At the front of a robot's tubular forearm, this end piece is welded to the pipe and bolted to the wrist. The pipe is 177.8 mm outside with a 10 mm wall, and its end lies 70 mm behind the wrist's face. That face is Ø244, with a Ø170 locating bore 8 mm deep and twelve M10 threads on a 218 mm circle; the screws go in from the pipe's side. Motor cables pass through, in a rubber holder made for a Ø150 mm bore. A 180 kg load can hang 0.9 m ahead of the face, which makes 1,600 N m at rest and about 3.4 times that in the hardest start, with up to 3,500 N m of twist. The wrist must sit square to the pipe. 300 a year.

Two joints decide it: a weld that sees every start, and a face that must be true. I turn it from hollow S355 bar, which welds well to the pipe.

At the pipe end the hub is bevelled over 13 mm down to a thin spigot that enters the pipe and backs the root. The weld then fills the whole 10 mm wall. Behind the bevel the hub has the pipe's outside diameter, so the surface runs on without a step.

The flange is Ø244 and 22 mm thick. In the hardest start the worst screw sees 4 × 5,400 / (12 × 0.218), about 8 kN, well under an M10's preload. The hub steps down to Ø196 beside the screw heads, which leaves them 3 mm.

Face and Ø169.86 spigot carry stock through the welding and are ground afterwards, which removes the distortion. The bore is Ø150 throughout.

The part in OpenSCAD (millimetres):

```openscad
// Forearm nose.

$fn = 240;

PIPE_D = 177.8;
PIPE_HUB = 70;
PIPE_HUB_BORE = 150;
PIPE_WALL = 10;
WELD_GROOVE = 13;  // the width of each girth weld
NECK_D = 244;
NECK_BORE = 170;
NECK_CIRCLE = 218;
RUN = 0.04;
PILOT = 0.1;
CLEAR = 11;  // M10
PIPE_SPIGOT = PIPE_D - 2 * PIPE_WALL - 0.6;
PIPE_FLANGE = 22;
NOSE_SPIGOT_D = NECK_BORE - RUN - PILOT;
edge = 1;
eps = 1;

// Every square outer corner is chamfered; blunt ones, as at the weld bevel, stay sharp.
NOSE_PROFILE = [
    [NOSE_SPIGOT_D / 2 - edge, -6],
    [NOSE_SPIGOT_D / 2, -6 + edge],
    [NOSE_SPIGOT_D / 2, 0],
    [NECK_D / 2 - edge, 0],
    [NECK_D / 2, edge],
    [NECK_D / 2, PIPE_FLANGE - edge],
    [NECK_D / 2 - edge, PIPE_FLANGE],
    [PIPE_D / 2 + 9, PIPE_FLANGE],
    [PIPE_D / 2 + 9, 30],
    [PIPE_D / 2, 54],
    [PIPE_D / 2, PIPE_HUB - WELD_GROOVE],
    [PIPE_SPIGOT / 2, PIPE_HUB + 0.3],
    [PIPE_SPIGOT / 2, PIPE_HUB + 10 - edge],
    [PIPE_SPIGOT / 2 - edge, PIPE_HUB + 10],
    [PIPE_HUB_BORE / 2 + edge, PIPE_HUB + 10],
    [PIPE_HUB_BORE / 2, PIPE_HUB + 10 - edge],
    [PIPE_HUB_BORE / 2, -6 + edge],
    [PIPE_HUB_BORE / 2 + edge, -6],
];

module nose_holes() {
    for (k = [0 : 11])
        rotate([0, 0, 15 + 360 * k / 12])
            translate([NECK_CIRCLE / 2, 0, -eps])
                cylinder(d = CLEAR, h = PIPE_FLANGE + 2 * eps);
}

difference() {
    rotate_extrude() polygon(NOSE_PROFILE);
    nose_holes();
}
```
